On top of a vehicle's float, a flat lid shuts an access hole. A small breather in the lid lets the float's air expand. This part covers the breather.

- Lid: aluminium, 3 mm thick, 458 mm long and 220 wide. Datum: its centre, x toward the stern.
- The breather stands 8 mm high at the centre. It needs free air and must not sit in trapped water.
- Six wing nuts hold the lid, at x = -213, 0 and 213, y = ±97. Their wings sweep a radius of 12.5 mm and are turned by hand.
- The part stays on the lid when that is lifted off.
- Rain from above, and spray mostly from ahead.
- No load but its own weight and knocks.
- 120 a year.

Air has to get in while spray stays out, and whatever water does enter must run off. A shallow hood, 28 mm high, stands well over the breather. It is 1.5 mm aluminium, punched on a turret press, folded and welded to the lid. At 120 a year a standard louvre tool pays, and a die of its own doesn't.

Fifteen louvres, 130 mm long at a pitch of 23 mm, rise 5 mm from the top. They open toward the stern, away from the spray. The stern wall ends about 3 mm above the lid, so water drains there while the lid is level or its bow end is the higher. That gap alone fails when the vehicle stands bow down: the welded bow and side walls would then hold the rain up to the level of the stern gap, 220 mm aft of the breather, and at little more than 2° it would cover the breather's 8 mm. So each side wall has a notch in its foot, right behind the bow wall, 20 mm long and 5 mm high and kept free of weld, and the water runs out there.

The sides stand upright at y = ±82, which leaves 2.5 mm to the wings. The end walls slope, from x = -201 and 221 at the foot.

CAD program (CadQuery, mm):

```python
"""Rear hatch hood."""

from math import atan2, cos, pi, sin, tan
import cadquery as cq

SIDES = (-1, 1)

HATCH_HALF = 82
HATCH_T = 1.5
HATCH_H = 28
HOOD_DRAIN = 5
HOOD_NOTCH = 23.5  # from the bow end of the foot: 20 of it lie behind the bow wall, free of weld
LOUVRE_L, LOUVRE_W, LOUVRE_H, LOUVRE_PITCH = 130, 16, 5, 23
FOOT, TOP, LOUVRES = (-201, 221), (-175, 197), 15  # ends of the hood's foot, ends of its top, louvres

BEND_R = 2 * HATCH_T  # outside of the bends
SEAM = HATCH_T + 0.15  # from a corner of the hood to the edge of a wall
WELD = 0.02  # between the walls and the lid


def row(count, pitch, middle=0):
    return [middle + (k - (count - 1) / 2) * pitch for k in range(count)]


def bend_point(middle, way, radius, angle):
    """A point of a bend's section, at an angle from straight up."""
    return (middle + way * radius * sin(angle), HATCH_H - BEND_R + radius * cos(angle))


def bend(plane, middle, way, angle, length):
    """A bend from the top down into a wall."""
    outer, inner = (
        [bend_point(middle, way, r, a) for a in (0, angle / 2, angle)]
        for r in (BEND_R, BEND_R - HATCH_T)
    )
    return (
        plane.moveTo(*outer[0])
        .threePointArc(outer[1], outer[2])
        .lineTo(*inner[2])
        .threePointArc(inner[1], inner[0])
        .close()
        .extrude(length / 2, both=True)
    )


def louvre_wedge():
    """What one louvre raises above a face; it opens toward the stern."""
    a, half = LOUVRE_W / 2, LOUVRE_L / 2
    ends = (
        cq.Workplane("YZ")
        .polyline([(-half, 0), (half, 0), (0, half)])
        .close()
        .extrude(LOUVRE_W, both=True)
    )
    return (
        cq.Workplane("XZ")
        .polyline([(a, 0), (a, LOUVRE_H), (-a, 0)])
        .close()
        .extrude(half, both=True)
        .intersect(ends)
    )


def plain_hood():
    """Its stern wall ends short of the lid, and lets out the rain; with the bow down, a notch in each side wall does."""
    height = HATCH_H + HATCH_T
    slopes = [atan2(height, abs(f - t)) for f, t in zip(FOOT, TOP)]
    x0, x1 = (t - way * BEND_R * tan(s / 2) for way, t, s in zip(SIDES, TOP, slopes))
    flat_half = HATCH_HALF - BEND_R

    # top
    hood = cq.Workplane("XY", origin=(x0, 0, HATCH_H - HATCH_T)).box(
        x1 - x0, 2 * flat_half, HATCH_T, centered=(False, True, False)
    )

    # bow and stern walls
    lower_ends = (HATCH_T / tan(slopes[0] / 2) + WELD, HATCH_T + HOOD_DRAIN)
    for way, middle, slope, lower in zip(SIDES, (x0, x1), slopes, lower_ends):
        length = height / sin(slope) - BEND_R * tan(slope / 2) - lower
        dx, dz = way * length * cos(slope), -length * sin(slope)
        outer = bend_point(middle, way, BEND_R, slope)
        inner = bend_point(middle, way, BEND_R - HATCH_T, slope)
        wall = (
            cq.Workplane("XZ")
            .polyline([outer, inner, (inner[0] + dx, inner[1] + dz), (outer[0] + dx, outer[1] + dz)])
            .close()
            .extrude(HATCH_HALF - SEAM, both=True)
        )
        fold = bend(cq.Workplane("XZ"), middle, way, slope, 2 * (flat_half - HATCH_T))
        hood = hood.union(fold).union(wall)

    # side walls, each with its notch at the bow
    def wall_end(k, z):
        return (TOP[k] + SIDES[k] * ((HATCH_H - z) / tan(slopes[k]) - SEAM / sin(slopes[k])), z)

    upper, notch = HATCH_H - BEND_R, FOOT[0] + HOOD_NOTCH
    side = [
        wall_end(0, HOOD_DRAIN),
        (notch, HOOD_DRAIN),
        (notch, WELD),
        wall_end(1, WELD),
        wall_end(1, upper),
        wall_end(0, upper),
    ]
    for way in SIDES:
        wall = (
            cq.Workplane("XZ", origin=(0, way * HATCH_HALF, 0))
            .polyline(side)
            .close()
            .extrude(way * HATCH_T)
        )
        section = cq.Workplane("YZ", origin=((x0 + x1) / 2, 0, 0))
        fold = bend(section, way * flat_half, way, pi / 2, x1 - x0 - 2 * HATCH_T)
        hood = hood.union(fold).union(wall)
    return hood


hood = plain_hood()
wedge = louvre_wedge()
for x in row(LOUVRES, LOUVRE_PITCH, sum(TOP) / 2 - HATCH_T):
    raised = wedge.translate((x, 0, HATCH_H))
    hollow = wedge.translate((x, 0, HATCH_H - HATCH_T))
    hood = hood.union(raised).cut(hollow)

result = hood
```
